Requirements for the top plate of a welded aluminium bridge that hangs two clamps under a robot gripper's column:
- Datum: midway between the legs, in the upper face; right and rear are positive.
- Above it lies a steel foot, 11 mm thick, which covers the plate from -12 mm to the right. M10 screws come down through it at 7 and 71 right, each at -27 and 18. They reach 17 mm below the face.
- Two 6 mm dowels, fixed in this plate to a depth of 11 mm, locate the foot at 39 / -27 and 28 / 18.
- Below it are welded two upright legs, 62 mm wide, with outer faces 192 mm apart at the top, and a gusset inside each.
- Load: 220 N in any direction at each jaw, 275 mm to either side, up to 122 mm ahead and 93 mm down.
- The face must be true to the legs' clamp seats.

The plant builds six grippers a year, with one bridge each. Low mass matters.

Legs and plate are one weldment, and mass counts, so the plate is 6061. It is cut from 20 mm plate, welded, and then faced to 18 mm, tapped and reamed in the fixture that also holds the legs' seats.

The M10 threads go right through. 18 mm covers the 17 mm that the screws reach, so nothing stands out below among the gussets.

At 206 mm long, the plate leaves a 7 mm ledge outside each leg for the seam. It is 76 mm wide over 62 mm legs, and the front corners are cut off by 12 mm.

The foot sits to the right, so the left side overhangs. There 220 N at 282 mm from the first screws gives 62 N m. Across the two threaded holes, (76 - 20) x 18² / 6 = 3,020 mm³, that is 21 MPa, low even for welded 6061.

The dowel holes are 5.98 mm for a press fit, and blind at 12 mm.

The model, in build123d:

```python
"""Bridge top. The brief's datum lies at (100, -250, 18) here; x looks right, y to the rear and z up."""

from functools import cache
from build123d import *

UP = (0, 0, 1)
LEAD_IN = 0.5
DOWEL_DEPTH = 12
DOWEL_SEAT = 5.98
SEAT_PLATE = 18
FOOT_SCREWS = [(x, y) for x in (107, 171) for y in (-277, -232)]
FOOT_DOWELS = [(139, -277), (128, -232)]
BRIDGE_X = 100
BRIDGE_LONG = 206
BRIDGE_Y = (-290, -214)
BRIDGE_CORNER = 12


def toward(at, way, x=None):
    """A place whose z axis looks along way."""
    return Location(Plane(origin=at, x_dir=x, z_dir=way))


def span(x, y):
    """The corners of a rectangle, from its two ranges."""
    return [(x[0], y[0]), (x[1], y[0]), (x[1], y[1]), (x[0], y[1])]


def outline(points, rounds=None, bevels=None):
    """Adds a polygon to the open sketch; rounds and bevels give a radius or a chamfer by the corner's number."""
    with BuildSketch() as shape:
        Polygon(*points, align=None)
        corner = lambda k: shape.vertices().sort_by_distance((*points[k], 0))[0]
        for k, r in (rounds or {}).items():
            fillet(corner(k), r)
        for k, c in (bevels or {}).items():
            chamfer(corner(k), c)
    add(shape.sketch if shape.face().normal_at().Z > 0 else -shape.face())


@cache
def hole_form(steps):
    (mouth, _), level = steps[0], LEAD_IN
    points = [(0, 0), (mouth / 2 + LEAD_IN, 0)]
    for d, depth in steps:
        points += [(d / 2, -level), (d / 2, -depth)]
        level = depth
    with BuildPart() as form:
        with BuildSketch(Plane.XZ):
            Polygon(*points, (0, -level), align=None)
        revolve(axis=Axis.Z)
    return form.part


def holes(points, way, *steps):
    """Holes in the face that looks along way, each with a lead-in; steps are (diameter, depth) from the mouth in."""
    with Locations(*[toward(p, way) for p in points]):
        add(hole_form(steps), mode=Mode.SUBTRACT)


def level(points, z):
    return [(x, y, z) for x, y in points]


with BuildPart() as top:
    with BuildSketch():
        outline(span((BRIDGE_X - BRIDGE_LONG / 2, BRIDGE_X + BRIDGE_LONG / 2), BRIDGE_Y), bevels={0: BRIDGE_CORNER, 1: BRIDGE_CORNER})
    extrude(amount=SEAT_PLATE)
    holes(level(FOOT_SCREWS, SEAT_PLATE), UP, (10, SEAT_PLATE))
    holes(level(FOOT_DOWELS, SEAT_PLATE), UP, (DOWEL_SEAT, DOWEL_DEPTH))

result = top.part
```
